- Close the underside of a machine bench, so that dust from the workshop floor stays out and nobody can reach in from below.
- The bench measures 1,480 x 1,380 mm outside. Its lower rails are 60 mm square tubes with 5 mm walls, flush with the outside, and their undersides lie 95 mm above the floor.
- At each corner a leg of 60 x 60 mm runs on down to the floor.
- Two more such tubes cross the bench from front to rear, their undersides level with the rails'. Their centre lines lie 460 mm to the left and 240 mm to the right of the bench's middle.
- Nothing stands on this part; it carries only itself.
- It is fitted last, from below, and comes off again for work on cables. It should not show from the side.
- Indoor workshop with copper dust, 5 to 40 °C.
- Yearly need: 200.

With only its own weight to carry, this can be thin flat sheet: 1.5 mm DC01, cut by laser and powder coated black.

- **1,450 x 1,350 mm over both pieces.** It ends 15 mm inside the bench's outer faces, so its edge is hidden and can't catch a foot, yet it still overlaps the rails by 45 mm. It also comes out of a stock sheet 1,500 mm wide.
- **Corner notches, 47 x 47 mm.** They pass the legs with 2 mm to spare, but a sheet in one piece can be lifted up between them only from below their feet.
- **Two pieces, 964 and 484 mm wide.** In one piece the sheet can't be fitted or taken off while the machine stands on the floor: it measures 1,450 x 1,350 mm, but only 1,360 mm are free between the legs at front and rear, and 1,260 mm at the sides. So it is split from front to rear along the centre line of the right-hand cross tube, which covers the 2 mm joint. A piece then drops to the floor, moves 50 mm inward and slides out between the front legs. This part is the left piece, 964 mm wide.
- **Twelve M5 button screws**, two in each rail on its centre line, and two for each piece in the cross tube above the joint. The sheet weighs 1.95 m² x 1.5 mm x 7.85 = 23 kg. The larger piece has 15.3 kg of this, which is 25 N on each of its six screws. They hold in the 5 mm walls of rails and tube.

The middle may sag a little, which leaves less free height there than the 93 mm at the rails.

The designer of the right-hand cross tube is asked for four M5 threads through its lower wall, 15 mm to either side of its centre line and 380 mm to either side of the bench's middle.

The left piece can't close the bench alone. The lead engineer is asked to add the right piece, 484 x 1,350 mm, as a part of its own, 200 a year, in the same sheet and finish. The program draws it with `max` in place of `min`.

CAD program (FreeCAD, mm):

```python
"""Floor sheet, left piece of two."""

import FreeCAD as App
import Part
from FreeCAD import Vector

SIDES = (-1, 1)
CLEARANCE = {3: 3.4, 4: 4.5, 5: 5.5, 6: 6.6, 8: 9, 10: 11, 12: 13.5, 16: 17.5}
BENCH_L = 1480
BENCH_W = 1380
TUBE = 60
FLOOR_T, FLOOR_INSET = 1.5, 15  # closes the bench from below
FLOOR_SCREWS = [(a * x, b * y)
                for x, y in ((400, (BENCH_W - TUBE) / 2), ((BENCH_L - TUBE) / 2, 380)) for a in SIDES for b in SIDES]
JOINT_X, JOINT_GAP = 240, 2  # under the right-hand cross tube: in one piece the sheet wouldn't pass between the legs
JOINT_SCREWS = [(JOINT_X + a * 15, b * 380) for a in SIDES for b in SIDES]


def both(size):
    return -size / 2, size / 2


def block(x, y, z):
    """A box between two values on each axis."""
    return Part.makeBox(x[1] - x[0], y[1] - y[0], z[1] - z[0], Vector(x[0], y[0], z[0]))


def hole(d, z0, z1, x, y):
    return Part.makeCylinder(d / 2, z1 - z0, Vector(x, y, z0))


sheet = block(both(BENCH_L - 2 * FLOOR_INSET), both(BENCH_W - 2 * TUBE - 4), (-FLOOR_T, 0))
sheet = sheet.fuse(block(both(BENCH_L - 2 * TUBE - 4), both(BENCH_W - 2 * FLOOR_INSET), (-FLOOR_T, 0)))
sheet = sheet.removeSplitter()
joint = block((JOINT_X - JOINT_GAP / 2, JOINT_X + JOINT_GAP / 2), both(BENCH_W), (-FLOOR_T - 1, 1))
sheet = sheet.cut([joint] + [hole(CLEARANCE[5], -FLOOR_T - 1, 1, x, y) for x, y in FLOOR_SCREWS + JOINT_SCREWS])
sheet = min(sheet.Solids, key=lambda piece: piece.CenterOfMass.x)  # the left piece; the right one is a part of its own

result = sheet
Part.show(result)
```
